Seventy of these blocks, hinged into a closed ring, form the rim of a wheel that is either firm or soft; with two wheels on each of two rovers, 280 are needed a year. Measured from the axle, the 4 mm hinge pins, 72 mm long, lie on a 538 mm circle; a soft honeycomb 82 mm wide ends at 240 mm radius and must stay free to stretch between blocks; a rubber tread of 21 × 81.6 × 5 mm brings the wheel to 560 mm. On each side a 1.5 mm braided cord loops round the block at 255 mm radius, each of its two strands pulling inwards with 73 N, and a 3 mm hoop cord passes at 266 mm radius, 44 mm from the middle; the firm ring presses block on block with 3.3 kN, and the slack one must fold about 20 degrees either way at each hinge, in soil and wet.

The block combines hinge, stop, hooks and hollow body, which no simple mould could release, and 280 a year would not repay a complex one. I print it in PA12 powder and ream the tight pin hole.

The pin must not carry the 3.3 kN. It is tight in one block's knuckle, but has a 5.3 mm hole in the next block's fork. A flat nose on the knuckle, 52 mm long and 5 mm high, takes the thrust instead: 3,300 / 260 = 13 MPa. The flats also seat the ring on a true circle, and wedge gaps beside them let the slack chain fold.

Only a ridge 4 mm wide is glued to the honeycomb. At a pitch of 21.5 mm this leaves 17.5 mm free to stretch.

The cord runs round an 8 mm hook on each side. The mouth between its lip and the ear is 1 mm, so the braid is pulled in flat and a slack loop stays on. The ears have 3.6 mm holes for the hoop cord. A 3 mm web and 4 mm cheeks keep the body light.

The model, in build123d:

```python
"""Chain block. Lies at +x from the wheel's axis. The knuckle's flat nose seats on the next block on the true circle, and bears the chain's thrust.
The pin is loose in the fork and only keeps the blocks together; the wedge gaps let each hinge of the slack chain fold 22 degrees both ways.
Only a narrow ridge is glued to the honeycomb, whose band has 17.5 free to stretch across each hinge."""

import math
from build123d import *

WHEEL_D = 560
AXLE_Z = WHEEL_D / 2
GLUE_GAP = 0.05
BLOCKS = 70
BLOCK_ANGLE = 360 / BLOCKS
RIM_HALF = 41
TREAD_W = 21
TREAD_T = 5
BLOCK_TOP = math.sqrt(AXLE_Z**2 - (TREAD_W / 2) ** 2) - TREAD_T
BLOCK_FOOT_W, BLOCK_WAIST_W = 10, 23.2
BLOCK_BOND_W, BLOCK_BOND_H = 4, 1  # the ridge that is glued to the honeycomb
BLOCK_SOLE, BLOCK_WEB, BLOCK_HEAD_R, BLOCK_CHEEK = 3.5, 3, 263, 4
PIN_CIRCLE = 538
PIN_TIGHT = 3.95
PIN_FREE = 5.3
PIN_WAY = 4.6
PIN_X = PIN_CIRCLE / 2 * math.cos(math.radians(BLOCK_ANGLE / 2))
PIN_Y = PIN_CIRCLE / 2 * math.sin(math.radians(BLOCK_ANGLE / 2))
KNUCKLE_R, KNUCKLE_HALF, KNUCKLE_PLAY, KNUCKLE_NOSE = 5.5, 26, 0.3, 4.9
EAR_T, EAR_R, EAR_TOP = 5, (262, 279), 47.5
HOOK_R, HOOK_D, HOOK_MOUTH, HOOK_Z = 255, 8, 1, (42.8, 45.5)  # its lip, and the mouth between lip and ear
HOOK_LIP = EAR_R[0] - HOOK_MOUTH - HOOK_R - HOOK_D / 2
HOOP_R, HOOP_Z, HOOP_D = 266, 44, 3
COMB_R = (128, 240)
UP = (Align.CENTER, Align.CENTER, Align.MIN)
FLIP = Rot(180, 0, 0)

foot, inside, wall = COMB_R[1] + GLUE_GAP, RIM_HALF - BLOCK_CHEEK, PIN_Y - KNUCKLE_R - KNUCKLE_PLAY
fork, seat = KNUCKLE_HALF + KNUCKLE_PLAY, PIN_Y - KNUCKLE_NOSE
with BuildPart() as block:
    with BuildSketch():
        Polygon((foot + BLOCK_BOND_H, -BLOCK_FOOT_W / 2), (PIN_X, -BLOCK_WAIST_W / 2), (BLOCK_TOP, -TREAD_W / 2),
                (BLOCK_TOP, TREAD_W / 2), (PIN_X, BLOCK_WAIST_W / 2), (foot + BLOCK_BOND_H, BLOCK_FOOT_W / 2), align=None)
        with Locations((foot, 0)):
            Rectangle(4 * BLOCK_BOND_H, BLOCK_BOND_W)
        Circle(foot, mode=Mode.SUBTRACT)
        with Locations((PIN_X, PIN_Y), (PIN_X, -PIN_Y)):
            Circle(PIN_WAY / 2, mode=Mode.SUBTRACT)
    extrude(amount=RIM_HALF, both=True)
    hollow = BLOCK_HEAD_R - foot - BLOCK_SOLE
    with Locations(*[(BLOCK_HEAD_R - hollow / 2, s * (BLOCK_WEB + TREAD_W) / 2) for s in (-1, 1)]):
        Box(hollow, TREAD_W, 2 * inside, mode=Mode.SUBTRACT)
    with Locations((PIN_X, -seat - TREAD_W / 2)):  # room for the neighbours' knuckles
        Box(AXLE_Z, TREAD_W, 2 * fork, mode=Mode.SUBTRACT)
    with Locations(*[(PIN_X, wall + TREAD_W / 2, s * (inside + KNUCKLE_HALF) / 2) for s in (-1, 1)]):
        Box(AXLE_Z, TREAD_W, inside - KNUCKLE_HALF, mode=Mode.SUBTRACT)
    with Locations((PIN_X, PIN_Y)):
        Cylinder(KNUCKLE_R, 2 * KNUCKLE_HALF)
        Cylinder(PIN_TIGHT / 2, 2 * KNUCKLE_HALF, mode=Mode.SUBTRACT)
    with Locations(Rot(0, 0, BLOCK_ANGLE) * Pos(PIN_X, KNUCKLE_R / 2 - seat)):
        Box(2 * KNUCKLE_R, KNUCKLE_R, 2 * KNUCKLE_HALF, mode=Mode.SUBTRACT)
    tine = inside - KNUCKLE_PLAY - fork
    with Locations(*[(PIN_X, -PIN_Y, s * (fork + tine / 2)) for s in (-1, 1)]):
        Cylinder(KNUCKLE_R, tine)
        Cylinder(PIN_FREE / 2, tine, mode=Mode.SUBTRACT)
    with Locations(*[(sum(EAR_R) / 2, 0, s * (RIM_HALF + EAR_TOP) / 2) for s in (-1, 1)]):
        Box(EAR_R[1] - EAR_R[0], EAR_T, EAR_TOP - RIM_HALF)
    with Locations(*[(HOOP_R, 0, s * HOOP_Z) for s in (-1, 1)]):
        Cylinder(HOOP_D / 2 + 0.3, EAR_T, rotation=(90, 0, 0), mode=Mode.SUBTRACT)
    with Locations((HOOK_R, 0, RIM_HALF), Pos(HOOK_R, 0, -RIM_HALF) * FLIP):  # the cord is pulled flat through the mouth, and stays under the lip when slack
        Cylinder(HOOK_D / 2, HOOK_Z[1] - RIM_HALF, align=UP)
        with Locations(Pos(0, 0, HOOK_Z[0] - RIM_HALF) * Rot(0, 0, -90)):
            Cylinder(HOOK_D / 2 + HOOK_LIP, HOOK_Z[1] - HOOK_Z[0], 180, align=(Align.CENTER, Align.MIN, Align.MIN))

result = block.part
```
